Sheet for one tooth of a servo motor's stator. Twelve teeth close into a ring, and 72 sheets make each tooth's 36 mm stack.

- Ring: 116 mm outside, in a round frame; 70.6 mm bore round an eight-pole rotor.
- Field in the gap: 1.05 T fundamental, at up to 300 Hz.
- Coil and insulation lie between 36.8 and 49.4 mm from the axis. The coil reaches 11 mm to each side of the tooth's centreline, and the insulation 13 mm.
- A 2 mm pin in the frame reaches in to radius 55.3 mm and clocks the ring by one tooth. All teeth are alike.
- Sheets must hold together as a stack before winding, and neighbouring teeth must line up when the ring closes.
- 10.4 million sheets a year.

Ten million sheets call for a progressive die, and 0.5 mm M400-50A keeps eddy currents down at 300 Hz.

The tooth is 10.5 mm wide. At the worst moment it gathers 1.05 × 1.73 × 35 / 4 = 15.9 T·mm from the gap, so it runs at about 1.5 T, short of hard saturation. The yoke is 8.6 mm deep in the middle, before its notch, and 6.9 mm at the joints. The shoe spreads to 16 mm and leaves a 2.3 mm slot mouth.

Two 2 mm pegs, half-sheared 0.25 mm proud, press into the pits of the next sheet and hold the stack together. If every sheet had pegs, each tooth would also lock onto the next one in the die, and the stacks would not part. So one sheet in 72, the one at the pegs' end of each stack, has two 2 mm holes punched right through in place of its pegs. They take the pegs of its neighbour, which end 0.25 mm short of the far face, and nothing stands out to catch the next tooth. The die needs two more punches for them, which come in only for that sheet. A tongue of 1 mm radius on one side of the yoke fits a groove 0.03 mm larger on the next tooth. The notch in the back is 2.1 mm wide and 3.5 mm deep, which clears the middle of the pin's end by 0.8 mm and its edge by about 0.3 mm.

The model, in CadQuery:

```python
"""Lamination. Two half-sheared pegs lock each sheet into the pits of the next. The sheet at the pegs' end of a stack has through holes instead: it is end_sheet, and result is one of the other 71."""

import math
import cadquery as cq


def polar(r, degrees):
    return r * math.cos(math.radians(degrees)), r * math.sin(math.radians(degrees))


def lean(height, degrees):
    """How far a drafted wall moves over its height."""
    return height * math.tan(math.radians(degrees))


CLOCK_PIN_D = 2
CLOCK_PIN_PLAY = 0.1
TEETH = 12
SHEET_T = 0.5
STATOR_D, STATOR_BORE = 116, 70.6
TOOTH_W, SHOE_W, SHOE_Y, YOKE_Y = 10.5, 16, 36.8, 49.4
TONGUE_AT, TONGUE_R = 54.5, 1
INTERLOCKS, INTERLOCK_D, INTERLOCK_H = [(-7, 53.5), (7, 53.5)], 2, 0.25
BACK_NOTCH_DEPTH = 3.5


def tooth(thickness):
    """One of the twelve segments, pointing down at the axis from +y."""
    half, reach = 180 / TEETH, STATOR_D / 2 + 3
    right = [(SHOE_W / 2, STATOR_BORE / 2 - 3), (SHOE_W / 2, SHOE_Y - 1), (SHOE_W / 2 - 1, SHOE_Y), (TOOTH_W / 2, SHOE_Y),
             (TOOTH_W / 2, YOKE_Y), (lean(YOKE_Y, half), YOKE_Y), (lean(reach, half), reach)]
    ring = cq.Workplane("XY").circle(STATOR_D / 2).circle(STATOR_BORE / 2).extrude(thickness)
    tongue = cq.Workplane("XY").pushPoints([polar(TONGUE_AT, 90 - half)]).circle(TONGUE_R).extrude(thickness)
    groove = cq.Workplane("XY").pushPoints([polar(TONGUE_AT, 90 + half)]).circle(TONGUE_R + 0.03).extrude(thickness)
    # the winder holds the tooth by this notch, and the frame's pin clocks the ring by one of them
    notch = (
        cq.Workplane("XY")
        .pushPoints([(0, STATOR_D / 2)])
        .slot2D(2 * BACK_NOTCH_DEPTH, CLOCK_PIN_D + CLOCK_PIN_PLAY, 90)
        .extrude(thickness)
    )
    return (
        cq.Workplane("XY")
        .polyline(right + [(-x, y) for x, y in reversed(right)])
        .close()
        .extrude(thickness)
        .intersect(ring)
        .edges("|Z")
        .filter(lambda e: abs(abs(e.Center().x) - TOOTH_W / 2) < 0.01)
        .fillet(0.3)
        .union(tongue)
        .cut(groove)
        .cut(notch)
    )


def interlocks(height):
    return cq.Workplane("XY").pushPoints(INTERLOCKS).circle(INTERLOCK_D / 2).extrude(height)


lamination = tooth(SHEET_T).union(interlocks(SHEET_T + INTERLOCK_H)).cut(interlocks(INTERLOCK_H))

# without pegs, so that the tooth parts from the next one in the die
end_sheet = tooth(SHEET_T).cut(interlocks(SHEET_T))

result = lamination
```
